Background: above a sewer camera's 24 mm support tube sits a small forward light. Its housing must also clamp the tube.

Datum: the tube's axis and the housing's front plane; (x across, y up).
- The lower clamp half ends 0.5 mm below the axis. It has M4 threads at x = ±17.5, 23 and 37 mm behind the front; 20 mm screws must enter it by at least 8.
- Four LEDs lie on a 33 mm radius about (0, 6), at 22.5°, 67.5°, 112.5° and 157.5°, on a curved board 17 wide. It needs 6 mm of depth and two M2 screws, at 90° and 135°.
- A front plate is drawn on from behind by M2.5 x 20 screws at (±41, 6) and (±7, 21), over a 2 mm foam gasket wanting a third of squeeze.
- The 3.5 mm lead leaves rearward at (27.4, 24.5) through an M8 gland.
- Stay within 60 mm of the axis. IP67. 40 a year.

Light and clamp share the same tube, so one milled piece of 6061-T6, powder coated, does both jobs. The front is a half-round disc of 48 mm radius, 16 thick. Behind it a 30 mm radius cap continues for 28 mm over the tube. Both end 0.5 mm above the axis, so that the clamp closes on the tube first.

The M4 heads sit in wells whose floors are 10 mm above the axis; a 20 mm screw then reaches 9.5 into the lower half.

The LED room is a curved pocket, 18 wide and 6 deep. It leaves 10 mm of metal behind it for the blind M2 threads and the gland. The gland falls just outside the cap, where its hexagon has room.

The gasket lies in a 1.3 mm recess with a 1 mm rim round it. When the plate lands on the rim, the foam is squeezed 35%, however hard the screws are turned. Two plate screws fall within the cap's outline, so their heads go down 5.2 mm wells through it.

The model, in OpenSCAD:

```openscad
// Lamp hood. Housing of the auxiliary light, in one with the cap that clamps the camera's support tube (the socket).

$fn = 192;
eps = 0.01;

CLEAR_M2_5 = 2.7;
CLEAR_M4 = 4.5;
PITCH_M2 = 0.4;
GASKET_SEAT = 1.3;
GASKET_RIM = 1;

function polar(r, angle, cx = 0, cy = 0) = [cx + r * cos(angle), cy + r * sin(angle)];

SPLIT = 0.5;
SOCKET_D = 24;
HOOD_R = 48;
HOOD_RISE = 6;
HOOD_T = 16;
HOOD_CORNER = 6;
CAP_R = 30;
CAP_L = 28;
HOOD_SPOT = [7, 17.5];  // along the tube, across it
HOOD_SEAT = 10;
HOOD_HEAD_D = 7.5;
LED_R = 33;
LED_ANGLES = [22.5, 67.5, 112.5, 157.5];
LED_ROOM_W = 18;
LED_ROOM_H = 6;
LED_WIRE_SPOT = polar(LED_R, 34, 0, HOOD_RISE);
FACE_SPOTS = [for (p = [[41, 0], [16.5, 65], [16.5, 115], [41, 180]]) polar(p[0], p[1], 0, HOOD_RISE)];  // 6 mm of gasket lie between each screw's hole and the LEDs' room
FACE_WELL_D = 5.2;
LED_BOARD_SPOTS = [for (a = [90, 135]) polar(LED_R, a, 0, HOOD_RISE)];
LED_BOARD_D = 2;
LED_BOARD_DEPTH = 5.2;
LED_GLAND_D = 8;


// A blind thread has two pitches of core hole under it, and the drill's point.
module blind_thread(d, depth, pitch) {
    core = (d - pitch) / 2;
    end = -depth - 2 * pitch;
    rotate_extrude()
        polygon([
            [0, end - 0.6 * core], [core, end], [core, -depth],
            [d / 2, -depth], [d / 2, eps], [0, eps]
        ]);
}

// A disc that is cut off just above the tube's axis.
module half_round(r, rise, corner, foot = SPLIT) {
    offset(r = corner) offset(delta = -corner)
        difference() {
            translate([0, rise]) circle(r);
            translate([-2 * r, foot - 2 * r]) square([4 * r, 2 * r]);
        }
}

// The hood's face, so far within its edge.
module lamp_seat(inset) {
    offset(r = 3) offset(delta = -3)
        difference() {
            half_round(HOOD_R - inset, HOOD_RISE, HOOD_CORNER - inset, SPLIT + inset);
            circle(d = SOCKET_D + 2 * inset);
        }
}

module led_arc(width) {
    first = LED_ANGLES[0];
    last = LED_ANGLES[len(LED_ANGLES) - 1];
    steps = 72;
    angles = [for (i = [0 : steps]) first + (last - first) * i / steps];
    translate([0, HOOD_RISE]) {
        polygon(concat(
            [for (a = angles) polar(LED_R + width / 2, a)],
            [for (i = [steps : -1 : 0]) polar(LED_R - width / 2, angles[i])]
        ));
        for (a = [first, last])
            rotate(a) translate([LED_R, 0]) circle(d = width);
    }
}

module hood() {
    difference() {
        union() {
            translate([0, 0, -HOOD_T])
                linear_extrude(HOOD_T) half_round(HOOD_R, HOOD_RISE, HOOD_CORNER);
            translate([0, 0, -HOOD_T - CAP_L])
                linear_extrude(HOOD_T + CAP_L) half_round(CAP_R, 0, 0);
        }

        // socket
        translate([0, 0, -HOOD_T - CAP_L - eps])
            cylinder(d = SOCKET_D, h = HOOD_T + CAP_L + 2 * eps);

        // gasket's seat and LEDs' room
        translate([0, 0, -GASKET_SEAT])
            linear_extrude(GASKET_SEAT + eps) lamp_seat(GASKET_RIM);
        translate([0, 0, -LED_ROOM_H])
            linear_extrude(LED_ROOM_H + eps) led_arc(LED_ROOM_W);

        // clamp screws
        for (x = [-1, 1] * HOOD_SPOT[1], z = [-1, 1] * HOOD_SPOT[0])
            translate([x, 0, z - HOOD_T - CAP_L / 2]) rotate([-90, 0, 0]) {
                cylinder(d = CLEAR_M4, h = CAP_R);
                translate([0, 0, HOOD_SEAT])
                    cylinder(d = HOOD_HEAD_D, h = CAP_R - HOOD_SEAT);
            }

        // face screws
        for (p = FACE_SPOTS)
            translate([p[0], p[1], -HOOD_T - eps])
                cylinder(d = CLEAR_M2_5, h = HOOD_T + 2 * eps);

        // face screws' wells
        for (i = [1, 2])  // the middle two lie in the cap
            translate([FACE_SPOTS[i][0], FACE_SPOTS[i][1], -HOOD_T - CAP_L - eps])
                cylinder(d = FACE_WELL_D, h = CAP_L + eps);

        // board screws
        for (p = LED_BOARD_SPOTS)
            translate([p[0], p[1], -LED_ROOM_H])
                blind_thread(LED_BOARD_D, LED_BOARD_DEPTH, PITCH_M2);

        // gland
        translate([LED_WIRE_SPOT[0], LED_WIRE_SPOT[1], -HOOD_T - eps])
            cylinder(d = LED_GLAND_D, h = HOOD_T - LED_ROOM_H + 2 * eps);
    }
}

hood();
```
